In a car's parking brake a hardened steel shaft turns 40° while it pushes a steel rod that can't turn. Put something between them that slides well. The load reaches 12.4 kN. The friction torque must stay under 7.5 N·m, because the cable has little more to give. The rod's flat end carries a centre pip, 5 mm in diameter and 3.5 mm high. The shaft's face opposite is flat and 32.6 mm across, with a 5.3 mm recess, 3.5 mm deep, that receives the pip. A spring keeps everything in contact, and there is 0.8 mm of axial room at most. It works in brake fluid. 40,000 a year.

Torque and pressure pull the diameter in opposite directions. At 14 mm outside and 5.3 mm inside, the ring has 132 mm² and bears 94 MPa under 12.4 kN. Its mean friction radius is 5.15 mm, so with a friction of 0.1 the torque is 6.4 N·m. At 18 mm it would be about 8 N·m, too much.

Phosphor bronze slides against both steel faces. At 0.5 mm thick the disc leaves 3 mm of the pip in the shaft's recess, which keeps rod and shaft centred. The 5.3 mm hole fits loosely over the pip, so brake-cylinder paste, which suits the fluid and the EPDM seals, holds the disc in place while the stack goes together.

It is a flat washer, pierced and blanked in one stroke of a compound die and then tumbled to take off the burr.

CAD program (FreeCAD, mm):

```python
"""Thrust disc."""

import FreeCAD as App
import Part
from FreeCAD import Vector

THRUST_D = 14
THRUST_T = 0.5
THRUST_HOLE = 5.3

disc = Part.makeCylinder(THRUST_D / 2, THRUST_T)
hole = Part.makeCylinder(THRUST_HOLE / 2, THRUST_T + 2, Vector(0, 0, -1))

result = disc.cut(hole)
Part.show(result)
```
